Two upright 16 mm steel rods guide the spring carriage of a body-weight support. Each rod needs a holder at its foot and another at its head, all four alike.

- Datum: the front of an 8 mm steel backplate. The rod's axis stands 40 mm in front of it.
- The backplate has M5 threads 13.5 mm to each side of the rod's axis, and ends 21 mm beyond that axis on one side.
- The holder locates the rod sideways and stops it lengthwise.
- When a patient is lifted, a rubber-like buffer of 38 mm diameter round the rod pushes the upper holder up with as much as 1 kN.
- Rods and holders must come off from the front.
- Make 400 a year, for dry indoor use.

The push of 1 kN acts 40 mm in front of the plate and tries to tip the holder. A solid block resists this with its own height. At 24 mm high, with screws at mid-height, each M5 takes 1,000 × 40 / 12 / 2 = 1.7 kN, or 117 MPa.

I saw the block from 6061 bar, 54 × 40 × 24 mm, and anodise it. Its two long screw holes run right through from the front, so a key reaches both screws. The 40 mm width stays inside the backplate's edge and leaves 2.7 mm between each screw hole and the rod's bore.

The bore is milled to 16.1 mm, so the rod slips in by hand; a reamer's tapered lead would leave it tight just above the floor. It is blind, 16 mm deep: its floor stops the rod, and no clamp screw is needed. Turned over, the same block serves at the head.

The part in CadQuery (millimetres):

```python
"""Guide block, as it stands at a rod's foot, with its bore open upward.
The origin is on the rod's axis at the block's mid-height; the backplate's front is at x = -40."""

import cadquery as cq

CLEAR = {3: 3.4, 4: 4.5, 5: 5.5, 6: 6.6, 8: 9, 10: 11, 12: 13.5, 16: 17.5}
AXLE_REACH = 40

piece = (
    cq.Workplane("XY")
    .box(AXLE_REACH + 14, 40, 24)
    .translate(((14 - AXLE_REACH) / 2, 0, 0))
    .faces(">Z")
    .workplane(origin=(0, 0, 12))
    .hole(16.1, 16)
    .faces(">X")
    .workplane(origin=(14, 0, 0))
    .pushPoints([(-13.5, 0), (13.5, 0)])
    .hole(CLEAR[5])
)

result = piece
```
